Both ends of a copper cooling coil leave a chiller's tank through the floor. Each needs a part that carries the tube through and keeps the coolant in. Heights are from the floor's underside.

- Floor: 1 mm stainless 304 with a 13.2 mm hole.
- Coil tube: 9.5 mm outside, nickel plated, passing straight through.
- Insulation 20 mm thick lies under the floor, with a 16 mm hole round this part. Below it a foam sleeve covers the tube.
- The tank is finished and acid passivated before the coil goes in; the acid must not touch copper.
- The joint must stay tight under 96 mm of water or glycol mixture, from -15 °C to room temperature, with slight shaking from the compressor's pipes.

With two in each chiller, 2,000 are needed a year.

A tube joined straight to the floor would have a seam only 1 mm long. So I put a bush between them. It is turned from 304, welded into the floor and passivated with the tank; the coil is brazed into it afterwards.

The bore is 9.6 mm, which leaves 0.05 mm all round the tube for the silver alloy to creep into. At 21 mm overall, the bush offers the braze a long lap and holds the tube upright.

A 13 mm spigot, 1 mm long, fills the floor's hole and ends flush inside, so nothing stands up to catch dirt. The 16 mm body forms a shoulder that sets the depth and covers the hole's edge by 1.4 mm. It reaches down 20 mm, level with the insulation, so the tube's foam sleeve closes against its end.

CAD program (build123d, mm):

```python
"""Coil bush."""

from build123d import *

STAINLESS = 1
FOAM = 20
BOSS_D = 16
SPIGOT_D = 13
BUSH_L = FOAM
COIL_TUBE = (9.5, 0.7)
BRAZE_PLAY = 0.1


def turned(profile, place=Location(), mode=Mode.ADD):
    """A profile of (radius, height) revolved about the z axis of a place."""
    with BuildPart() as body:
        with BuildSketch(Plane.XZ):
            Polygon(*profile, align=None)
        revolve()
    add(place * body.part, mode=mode)


def round_piece(profile):
    with BuildPart() as piece:
        turned(profile)
    return piece.part


def boss(length):
    """Shoulder and spigot by which a fitting is welded into the tank's floor."""
    return [(BOSS_D / 2, -length), (BOSS_D / 2, 0), (SPIGOT_D / 2, 0), (SPIGOT_D / 2, STAINLESS)]


BUSH = boss(BUSH_L)
profile = BUSH
d = COIL_TUBE[0] + BRAZE_PLAY

result = round_piece([(d / 2, profile[0][1]), *profile, (d / 2, profile[-1][1])])
```
